- Carries rotor, encoder and load of a 750 W servo motor. Datum: mounting face, z = 0, output toward +z.
- Output: 16 h6 to z = 40, shoulder of 19.5 mm at 3.5, key 5 x 5 x 22.
- Front bearing, 20 mm bore, from -18.5 to -4.5; its outer ring floats. In front of it the shaft passes a 20.5 mm hole.
- Rear bearing, 17 mm bore, from -62.5 to -50.5; it must hold the shaft both ways.
- Rotor core, from -46.6 to -19.1; both ends are recessed, 46 mm wide and 1.5 mm deep, so its bore, 22 H7, runs from -45.1 to -20.6.
- Encoder hub, bore 12 mm, sleeve 6.5 mm long, slotted for a 2 mm pin in line with the key; the shaft ends at -72.1 and takes an M4 screw.
- Loads: 392 N sideways at z = 35, 147 N along, 7.16 N m peak, 5,000 rpm.

Bending at the 16 mm shoulder governs strength: 392 N x 31.5 mm / 402 mm³ = 31 MPa. C45 takes that with ease, so the mating bores set the diameters.

The shaft is turned from bar, and its fits are ground between centres. It is thickest at a 26 mm collar and steps down both ways, so core and rear bearing go on from the rear and the front bearing from the front. The collar stops the core on one side and the front bearing on the other.

The core's seat is 22 mm plus 0.035 to 0.048, a press fit that carries the torque without a key. The rear bearing sits between a 21.5 mm shoulder and a circlip groove. Behind it, a 12 mm stub has the M4 thread and a reamed hole for the pin, in line with the keyway. The keyway is 3 mm deep and open at the tip.

At the rear end, the mouth of the M4 hole is the grinder's centre: a 60° cone, 5.6 mm wide at the end face and 1.4 mm deep down to the thread. A plain 90° chamfer, 0.4 mm wide, would give no true centre, as a 60° centre would ride on its inner edge.

The part in build123d (millimetres):

```python
"""Shaft. z = 0 is the rear end; the keyway faces +x."""

import math
from build123d import *

PILOT_H = 3.5
FRONT_L, FRAME_L, REAR_L, COVER_GAP, COVER_L = 16, 37, 8.8, 1.2, 23.5
LEAD_IN = 0.5
DOWEL_FIT = 0.02
COVER_PILOT_L = 3.2
TAP_RUN_OUT = 1.2
SHAFT_D, SHAFT_OUT, COLLAR_D, CENTRE_D = 16, 40, 19.5, 2.8
KEY_W = 5
KEYWAY_DEPTH = 3
KEYWAY_L = 26
KEYWAY_W = KEY_W - 0.02  # P9
FRONT_BEARING, REAR_BEARING = (20, 47, 14, 28.6), (17, 40, 12, 24.4)  # 6204 and 6203: bore, outside, width, inner ring
JOURNAL_FIT = 0.01
FRONT_SEAT_TOP = 2
WAVE_H = 2.2
SHIM_T = 0.3
REAR_LIP_T = 2.5
CLIP_GROOVE_D = 16.2
CLIP_GROOVE_W = 1.1
CLIP_EDGE = 1.5
CORE_BORE, CORE_FIT, CORE_STOP_D, REAR_STOP_D = 22, 0.04, 26, 21.5
STUB_D, STUB_FIT, STUB_L, STUB_TAP_L, STUB_MOUTH = 12, 0.015, 7, 8, 5.6  # the encoder hub is a light press on it
CLOCK_D = 2
STUB_PIN_AT = 2.5
STUB_PIN_HOLE_L = 2.7
STATOR_SEAT = 6.4
SHEETS, SHEET_T = 52, 0.5  # the stator's sheets: their stack is as long as the core's seat
Z_REAR = COVER_L + COVER_GAP + REAR_L
Z_FACE = Z_REAR + FRAME_L + FRONT_L
Z_WEB = Z_REAR - REAR_L - COVER_PILOT_L
STACK = SHEETS * SHEET_T
Z_STACK = Z_REAR + STATOR_SEAT
Z_REAR_BEARING = Z_WEB + REAR_LIP_T
Z_RETAINER = Z_REAR_BEARING + REAR_BEARING[2]
Z_SHIM = Z_FACE - FRONT_SEAT_TOP - SHIM_T
Z_FRONT_BEARING = Z_SHIM - WAVE_H - FRONT_BEARING[2]
Z_SHAFT = Z_REAR_BEARING - CLIP_GROOVE_W - CLIP_EDGE - STUB_L
SHAFT_L = Z_FACE + SHAFT_OUT - Z_SHAFT
CENTRE_DEPTH = CENTRE_D / 2 / math.tan(math.radians(30))
STUB_CENTRE_DEPTH = STUB_MOUTH / 2 / math.tan(math.radians(30))  # to the tip of the rear 60° centre, which the M4 hole cuts away


def profile(*corners):
    """A face through corners (u, v), or (u, v, radius) where one is rounded."""
    with BuildSketch() as sketch:
        area = sum(a[0] * b[1] - a[1] * b[0] for a, b in zip(corners, corners[1:] + corners[:1]))
        Polygon(*[c[:2] for c in (corners if area > 0 else corners[::-1])], align=None)
        for u, v, *radius in corners:
            if radius:
                fillet(sketch.vertices().sort_by_distance((u, v, 0))[0], radius[0])
    return sketch.sketch


def half_section(*corners):
    """The same as (radius, z), to be revolved about z."""
    return Plane.XZ * profile(*corners)


def level(z):
    return Plane.XY.offset(z)


def side_plane(x, z=0):
    """A plane at x that faces +x: u along y, v along z."""
    return Plane((x, 0, z), x_dir=(0, 1, 0), z_dir=(1, 0, 0))


def bored(d, depth, mouth=0.0, point=0.0):
    """A machined hole down from z = 0: its mouth chamfered to that diameter; a tap drill of diameter point runs on below it."""
    edge = [(mouth / 2, 0), (d / 2, (d - mouth) / 2)] if mouth else [(d / 2, 0)]
    run_out = [(point / 2, -depth), (point / 2, -depth - TAP_RUN_OUT), (0, -depth - TAP_RUN_OUT - point / 2 / math.tan(math.radians(70)))] if point else [(0, -depth)]
    with BuildPart() as hole:
        revolve(half_section((0, 0), *edge, (d / 2, -depth), *run_out), Axis.Z)
    return hole.part


def upward(points, z):
    return [Location((x, y, z), (180, 0, 0)) for x, y in points]


FRONT_JOURNAL_D, REAR_JOURNAL_D, CORE_SEAT_D = FRONT_BEARING[0] + JOURNAL_FIT, REAR_BEARING[0] + JOURNAL_FIT, CORE_BORE + CORE_FIT
SHAFT_STEPS = [  # diameter, and the height above the shaft's rear end at which it stops
    (STUB_D + STUB_FIT, STUB_L),
    (REAR_JOURNAL_D, Z_RETAINER - Z_SHAFT),
    (REAR_STOP_D, Z_STACK - Z_SHAFT),
    (CORE_SEAT_D, Z_STACK + STACK - Z_SHAFT),
    (CORE_STOP_D, Z_FRONT_BEARING - Z_SHAFT),
    (FRONT_JOURNAL_D, Z_FRONT_BEARING + FRONT_BEARING[2] + 1 - Z_SHAFT),
    (COLLAR_D, Z_FACE + PILOT_H - Z_SHAFT),
    (SHAFT_D, SHAFT_L)]
CLIP_GROOVE_AT = STUB_L + CLIP_EDGE


def shaft_line(steps=SHAFT_STEPS):
    """The shaft's outside from the rear, as (radius, z), each step with its lead-in."""
    line, start = [], 0
    for k, (d, end) in enumerate(steps):
        r, before, after = d / 2, steps[k - 1][0] / 2 if k else 0, steps[k + 1][0] / 2 if k + 1 < len(steps) else 0
        first, last = (min(LEAD_IN if k in (0, len(steps) - 1) else 0.3, r - other) for other in (before, after))
        line += [(r - first, start), (r, start + first)] if first > 0 else [(r, start)]
        line += [(r, end - last), (r - last, end)] if last > 0 else [(r, end)]
        start = end
    return [p for k, p in enumerate(line) if k == 0 or math.dist(p, line[k - 1]) > 1e-6]


with BuildPart() as shaft:
    revolve(half_section((0, STUB_CENTRE_DEPTH), (STUB_MOUTH / 2, 0), *shaft_line(), (CENTRE_D / 2, SHAFT_L), (0, SHAFT_L - CENTRE_DEPTH)), Axis.Z)
    with BuildSketch(level(CLIP_GROOVE_AT)):
        Circle(REAR_JOURNAL_D)
        Circle(CLIP_GROOVE_D / 2, mode=Mode.SUBTRACT)
    extrude(amount=CLIP_GROOVE_W, mode=Mode.SUBTRACT)
    with Locations(*upward([(0, 0)], 0)):  # M4 for the encoder hub
        add(bored(4, STUB_TAP_L, point=3.3), mode=Mode.SUBTRACT)
    with Locations(side_plane(STUB_D, STUB_PIN_AT)):  # reamed for the hub's pin
        add(bored(CLOCK_D - DOWEL_FIT, STUB_D / 2 + STUB_PIN_HOLE_L), mode=Mode.SUBTRACT)
    with BuildSketch(side_plane(SHAFT_D / 2 - KEYWAY_DEPTH, SHAFT_L)):
        SlotOverall(2 * KEYWAY_L, KEYWAY_W, rotation=90)
    extrude(amount=KEYWAY_DEPTH + 1, mode=Mode.SUBTRACT)

result = shaft.part
```
